A quadcopter's nose shows a blue line of light, so that the pilot can tell front from back. The light leaves through a slot with round ends, 31.5 × 2.9 mm, in a painted wall 1.2 mm thick that curves in plan with a radius of 80 mm. Take the slot's centre on the wall's outer face as datum. A board with four blue LEDs stands 6.8 mm behind it, and this part must carry that board by two 1.7 mm tapping screws, 4.5 long, at 11 mm to each side and 4.1 mm below. The board is 1 mm thick. The part goes in from inside the wall and must not fall out or rattle. It sees sun and dry weather; 50,000 are needed a year.

One piece can be both window and board carrier. I mould it in blue diffusing PC, which spreads four points of light into a line and is tough enough for screws.

The bar itself is 31.4 × 2.8 mm, 0.05 mm clear of the slot all round, and its face follows the nose so that it ends flush. Behind the wall it widens into a flange about 1.2 mm thick, curved to lie against the inside. The flange overlaps the slot by 1.15 mm at the ends and top, so the bar can't pass outward, and it gives the adhesive its area.

Below the slot the flange runs down to carry two bosses, 3.8 mm across, that reach back to the board. Their 1.35 mm pilots are 4.1 mm deep; the screws bite 3.5 mm after passing the board. The bosses stand below the lit line, so they don't shade it.

CAD program (FreeCAD, mm):

```python
"""Light bar. Drawn where it sits: a bar that follows the nose, on a flange that lies against the wall's inside.

The origin is the aircraft's: the nose points to -y, z is up, and the slot's centre on the wall's outer face is at (0, -99.9, 51.7).
"""

import FreeCAD as App
import Part
from FreeCAD import Vector
from math import hypot, radians, tan

WALL = 1.2
DRAFT = 0.7
SLOPE = tan(radians(DRAFT))
BOSS_D = 3.8
PILOT_D = 1.35
SIDES = (1, -1)
CHIN_Z = 42.2
RIM_Z = 56.8
BAND_Z = CHIN_Z + WALL
NOSE_Y = -99.8
NOSE_W = 28.6
NOSE_TIP_Y, NOSE_END_Y, NOSE_R = -102.2, -95.2, 80  # the nose in plan: its sides meet at the tip, rounded by NOSE_R
NOSE_AXIS_Y = NOSE_TIP_Y + NOSE_R * hypot(NOSE_W, NOSE_END_Y - NOSE_TIP_Y) / NOSE_W
BAR_L, BAR_H, BAR_Z, BAR_SCREW_X, BAR_SCREW_Z = 31.4, 2.8, 51.7, 11, 47.6
NOSE_BOARD_Y = -93.1


def hull(inset=0.0):
    """The round of the nose on the upper shell, or what lies a given depth under it."""
    foot = BAND_Z - inset
    height = RIM_Z - foot
    radius = NOSE_R - inset + SLOPE * (RIM_Z - BAND_Z)
    return Part.makeCone(radius, radius - SLOPE * height, height, Vector(0, NOSE_AXIS_Y, foot))


def bar_slot():
    """The bar's outline, run through the wall to both sides."""
    y, r = NOSE_Y - 4, BAR_H / 2
    x = BAR_L / 2 - r
    low, high = BAR_Z - r, BAR_Z + r
    outline = Part.Wire([
        Part.LineSegment(Vector(-x, y, low), Vector(x, y, low)).toShape(),
        Part.Arc(Vector(x, y, low), Vector(x + r, y, BAR_Z), Vector(x, y, high)).toShape(),
        Part.LineSegment(Vector(x, y, high), Vector(-x, y, high)).toShape(),
        Part.Arc(Vector(-x, y, high), Vector(-x - r, y, BAR_Z), Vector(-x, y, low)).toShape(),
    ])
    return Part.Face(outline).extrude(Vector(0, 8, 0))


bar = bar_slot().common(hull())
flange_z = BAR_SCREW_Z - 2.2
flange = Part.makeBox(
    BAR_L + 2.4,
    NOSE_BOARD_Y - NOSE_Y,
    BAR_Z + BAR_H / 2 + 1.2 - flange_z,
    Vector(-BAR_L / 2 - 1.2, NOSE_Y, flange_z),
).common(hull(WALL + 0.03))
bar = bar.fuse(flange).cut(hull(2 * WALL))

boss_h = 4.1
for s in SIDES:
    foot = Vector(s * BAR_SCREW_X, NOSE_BOARD_Y, BAR_SCREW_Z)
    bar = bar.fuse(Part.makeCone(BOSS_D / 2, BOSS_D / 2 + boss_h * SLOPE, boss_h, foot, Vector(0, -1, 0)))
    bar = bar.cut(Part.makeCylinder(PILOT_D / 2, boss_h, foot, Vector(0, -1, 0)))

result = bar.removeSplitter()
Part.show(result)
```
